Put 0.2 kg into the gap behind the front disc of an equipment tray, to bring a swimming robot's nose down. Two pieces a year.

The gap is 13.7 mm long, 25 mm high and 83 mm wide. Above it is a deck, below it a ballast block, and behind it a battery fence. In front lies a removable 6.5 mm plate, then the disc, 4 mm thick.

Screws come from the front through both, 25 mm to each side of the middle and at half the gap's height. The weight must also mount straight on the disc when the plate is out. A compass works nearby, and the space is normally dry.

The gap holds 28 cm³ at most, so 0.2 kg needs a density above 7. Aluminium would give barely 0.08 kg. Stainless 304 does it, hardly affects the compass and does not rust after a leak.

The block is 13 x 82 x 24 mm, or 25.6 cm³. Less its holes it weighs 0.20 kg, and it keeps about half a millimetre from its neighbours. A plain block is simply sawn from flat bar.

Two M4 holes, 50 mm apart, are tapped right through. The same 20 mm screws then serve with or without the plate: they reach 9.5 mm into the thread with it, and pass out 3 mm behind without it, where the missing plate has left room.

The model, in build123d:

```python
"""Trim weight."""

from build123d import *

TRIM = (13, 82, 24)
TRIM_SCREW_Y = 25


def rod(d, start, way, length, mode=Mode.ADD):
    """A cylinder from a point along a direction, in the part that is being built."""
    add(Solid.make_cylinder(d / 2, length, Plane(origin=start, z_dir=way)), mode=mode)


def hole(d, start, way, depth):
    rod(d, start, way, depth, Mode.SUBTRACT)


def both(half):
    return (-half, half)


with BuildPart() as weight:
    Box(*TRIM)
    for y in both(TRIM_SCREW_Y):
        hole(4, (TRIM[0] / 2, y, 0), (-1, 0, 0), TRIM[0])

result = weight.part
```
